- The last gear before the chain wheel in a small electric hoist.
- Datum: the face of the 6004 bearing's inner ring, 27 mm across, against which the wheel sits.
- Mating pinion: 12 teeth, module 1.25, 20 degrees, profile shift +0.4, toothed from 4 to 24 mm; axes 51.25 mm apart.
- Shaft 20 mm, key 6 x 6 x 20 mm from 1 to 21 mm, circlip at 22 mm.
- The bearing's housing boss reaches to 4.5 mm. Inside it a circlip leaves an opening about 32.7 mm across.
- Another gear on the pinion's shaft starts at 24 mm.
- Torque: 47 N m at rated load, 73 N m when the overload clutch slips; 65 rpm.
- It dips in semi-fluid grease.
- Yearly need: 2,000.

The pressure on the teeth decides the width. At 73 N m they carry 73 / 0.04375 = 1,670 N. With a face of 16 mm and a 15 mm pinion, the contact pressure is 475 x √(1,670 / (16 x 15) x 82 / 70), about 1,360 N/mm². Case-hardened 16MnCr5 bears some 1,500. A 10 mm face would see 1,700.

The centre distance makes 82 teeth at module 1.25, so 70 fall to this wheel, with a shift of -0.4 against the pinion's +0.4.

The teeth lie from 6 to 22 mm, beyond the end of the boss and 2 mm clear of the next gear. The hub reaches on to the bearing through the circlip's opening, where a 27 mm land touches only the inner ring. Its 22 mm hold the whole key, which sees 7,300 / (14 x 2.5) = 209 N/mm².

I start from a forging, because 4 mm recesses beside the 8 mm web then need no machining. Bore, keyway, faces and teeth are cut.

The model, in build123d:

```python
"""Output wheel. The bearing's face, from which the brief measures, lies on z = 33; the teeth lie beyond it, toward +z."""

import math
from build123d import *

SIDES = (-1, 1)
UP = (0, 0, 1)
DRAFT = 1
FORGE_DRAFT = 7
STOCK = 1.5
SECOND_MODULE, SECOND_TEETH, SECOND_Y = 1.25, (12, 70), (39, 55)
SHIFT, BACKLASH = 0.4, 0.08  # the wheels have the pinions' profile shift, negative
OUTPUT_BEARING_Y = 21


def polar(radius, angle, centre=(0, 0)):
    return centre[0] + radius * math.cos(math.radians(angle)), centre[1] + radius * math.sin(math.radians(angle))


def lean(depth, angle=DRAFT):
    return abs(depth) * math.tan(math.radians(angle))


def outline(corners):
    """A polygon of (u, v) or (u, v, corner radius)."""
    points = [c[:2] for c in corners]
    if sum(a[0] * b[1] - b[0] * a[1] for a, b in zip(points, points[1:] + points[:1])) < 0:
        points.reverse()
    with BuildSketch() as flat:
        Polygon(*points, align=None)
        for u, v, *radius in corners:
            if radius and radius[0]:
                fillet(flat.vertices().sort_by_distance((u, v, 0))[0], radius[0])
    return flat.sketch


def block(x, y, z, mode=Mode.ADD):
    with Locations((sum(x) / 2, sum(y) / 2, sum(z) / 2)):
        Box(abs(x[1] - x[0]), abs(y[1] - y[0]), abs(z[1] - z[0]), mode=mode)


def turn(*profile, mode=Mode.ADD):
    """Revolves a profile of (diameter, z) or (diameter, z, corner radius) about z."""
    revolve(Plane.XZ * outline([(d / 2, *rest) for d, *rest in profile]), Axis.Z, mode=mode)


def shaft(start, *steps, bore=0, edge=0.5, mouth=0, reliefs=(), leads=()):
    """Turns steps of (diameter, end), with both ends chamfered; the shoulders at reliefs get an undercut DIN 509 E, those at leads a lead-in."""
    (first, _), (last, end) = steps[0], steps[-1]
    profile = [(bore, start + mouth), (bore + 2 * mouth, start), (first - 2 * edge, start), (first, start + edge)]
    for (before, z), (after, _) in zip(steps, steps[1:]):
        small, large, way = min(before, after), max(before, after), 1 if after > before else -1
        root = [(small, z - 2 * way), (small - 0.4, z - 1.2 * way), (small - 0.4, z, 0.4)] if z in reliefs else [(small, z)]
        rim = [(large - 0.8, z), (large, z + 1.1 * way)] if z in leads else [(large, z)]
        profile += (root + rim)[::way]
    profile += [(last, end - edge), (last - 2 * edge, end), (bore + 2 * mouth, end), (bore, end - mouth)]
    turn(*dict.fromkeys(profile))


def ring(outside, bore, length, edge=0, mouth=0):
    with BuildPart() as part:
        shaft(0, (outside, length), bore=bore, edge=edge, mouth=mouth)
    return part.part


KEYS = {10: (3, 1.8, 1.4), 12: (4, 2.5, 1.8), 15: (5, 3, 2.3), 20: (6, 3.5, 2.8)}  # DIN 6885 by shaft: width, depth in shaft and hub


def keyway(d, z):
    width, _, depth = KEYS[d]
    block((0, d / 2 + depth), (-width / 2 - 0.01, width / 2 + 0.01), z, Mode.SUBTRACT)


def tip_diameter(module, teeth, shift):
    return module * (teeth + 2 + 2 * shift)


def tooth_gap(module, teeth, shift, angle, backlash):
    """One gap of an involute gear, on +x."""
    pitch, pressure = module * teeth / 2, math.radians(angle)
    base, root, tip = pitch * math.cos(pressure), pitch - module * (1.25 - shift), tip_diameter(module, teeth, shift) / 2 + 0.15
    involute = lambda a: math.tan(a) - a
    half = (math.pi / 2 + 2 * shift * math.tan(pressure) - backlash / module) / teeth + involute(pressure)
    gap = lambda r: 180 / teeth - math.degrees(half - involute(math.acos(min(base / r, 1))))
    radii = [max(base, root) + (tip - max(base, root)) * (k / 4) ** 1.5 for k in range(5)]
    with BuildSketch() as one:
        with BuildLine():
            for s in SIDES:
                Spline(*[polar(r, s * gap(r)) for r in radii])
                if root < base:
                    Line(polar(root, s * gap(root)), polar(base, s * gap(base)))
            for r in (root, tip):
                ThreePointArc(polar(r, -gap(r)), (r, 0), polar(r, gap(r)))
        make_face()
    return one.face()


def hob(module, teeth, shift, z, angle=20, backlash=BACKLASH):
    """Cuts the teeth; one of them stands on +x."""
    gap = tooth_gap(module, teeth, shift, angle, backlash)
    gaps = Sketch([gap.rotate(Axis.Z, (k + 0.5) * 360 / teeth) for k in range(teeth)])
    extrude(Plane.XY.offset(z[0]) * gaps, amount=z[1] - z[0], dir=UP, mode=Mode.SUBTRACT)


OUTPUT_WHEEL = (tip_diameter(SECOND_MODULE, SECOND_TEETH[1], -SHIFT), SECOND_Y, 74, 4, 33, (OUTPUT_BEARING_Y + 12, SECOND_Y[1]))
OUTPUT_LAND = 27
LAND_H = 0.8


def gear_forging(tip, faces, rim, recess, hub, ends):
    """Hub and web stay as forged."""
    def side(face, end, way):
        floor = face - way * recess
        return [(0, end + way * STOCK), (hub - 2 * lean(end + way * STOCK - floor, FORGE_DRAFT), end + way * STOCK, 1.5), (hub, floor, 3),
                (rim - 2 * recess, floor, 3), (rim + 2 * STOCK, face + way * STOCK, 2), (tip + 2 * STOCK, face + way * STOCK, 1.5)]

    parting = (tip + 2 * STOCK + lean(faces[1] - faces[0] + 2 * STOCK, FORGE_DRAFT), sum(faces) / 2)
    with BuildPart() as part:
        turn(*side(faces[0], ends[0], -1), parting, *reversed(side(faces[1], ends[1], 1)))
    return part.part


def gear_blank(wheel, bore):
    tip, (near, far), rim, _, hub, (start, end) = wheel
    web, edge = (rim + hub) / 2, 0.4
    add(gear_forging(*wheel))
    turn((bore, start + edge), (bore + 2 * edge, start), (web, start), (web + 1, near), (tip - 2 * edge, near), (tip, near + edge),
         (tip, far - edge), (tip - 2 * edge, far), (web + 1, far), (web, end), (bore + 2 * edge, end), (bore, end - edge), mode=Mode.INTERSECT)


hub = OUTPUT_WHEEL[-1]
with BuildPart() as part:
    gear_blank(OUTPUT_WHEEL, 20)
    add(Pos(0, 0, hub[0]) * ring(2 * OUTPUT_LAND, OUTPUT_LAND, LAND_H), mode=Mode.SUBTRACT)
    keyway(20, hub)
    hob(SECOND_MODULE, SECOND_TEETH[1], -SHIFT, SECOND_Y)

result = part.part
```
